A sprung foot under a milling spindle hangs on two vertical rods that slide in 12 mm bores of an aluminium mount. When the foot meets a workpiece, the rods rise. An inductive switch, 8 mm in diameter with 1.5 mm range, must notice this at once.

The switch looks upward from the mount's top face, sunk by 0.5 mm, and stands 22 mm from one rod's axis. That rod ends level with the mount's face; above it stand a neck, 6.2 mm in diameter and 2.5 mm long, and an M8 thread with a lock nut. Design the target that goes under this nut. At rest it also keeps the rod from dropping through, against a spring force of 108 N. The spindle's body begins 30 mm from the rod's axis. The rod may turn. One per machine, twelve a year.

Because the rod may turn, an arm could swing away from the switch or into the spindle. A round disc works at every angle.

Its radius is 28 mm. That covers the switch, whose far edge is 26 mm out, with 2 mm to spare, and leaves 2 mm to the spindle's body. The 8.4 mm hole passes over the M8 thread. On the 6.2 mm neck below it the disc can sit 1.1 mm off centre, which still leaves 0.9 mm of either margin.

I laser cut it from 2 mm mild steel, which an inductive switch sees at its full range; aluminium would shorten it. At rest the disc lies on the mount, 0.5 mm from the switch. A rise of about 1 mm takes it out of range.

Lying across the 12 mm bore, it also stops the rod from dropping. The 108 N presses it flat on the mount around the bore, which 2 mm of steel bears easily.

The part in build123d (millimetres):

```python
"""Touch flag."""

from functools import cache
from build123d import *

Z = Vector(0, 0, 1)
CUT = Mode.SUBTRACT
TOUCH_X = -22
FLAG_T = 2
hole_table = []  # every drilled hole of the pieces built so far, for the shop


def rod(d, points, way, length, mode=Mode.ADD):
    with Locations(*[Plane(Vector(p), z_dir=way) for p in (points if isinstance(points, list) else [points])]):
        Cylinder(d / 2, length, align=(Align.CENTER, Align.CENTER, Align.MIN), mode=mode)


def drilled(d, points, way, depth, **more):
    rod(d, list(points), way, depth, CUT)
    hole_table.extend(dict(d=d, at=Vector(p), way=way, depth=depth, **more) for p in points)


@cache
def make_touch_flag():
    """It lifts off the touch switch as soon as the clamp foot meets a part."""
    with BuildPart() as flag:
        rod(2 * (6 - TOUCH_X), (0, 0, 0), Z, FLAG_T)
        drilled(8.4, [(0, 0, 0)], Z, FLAG_T)
    return flag.part


result = make_touch_flag()
```
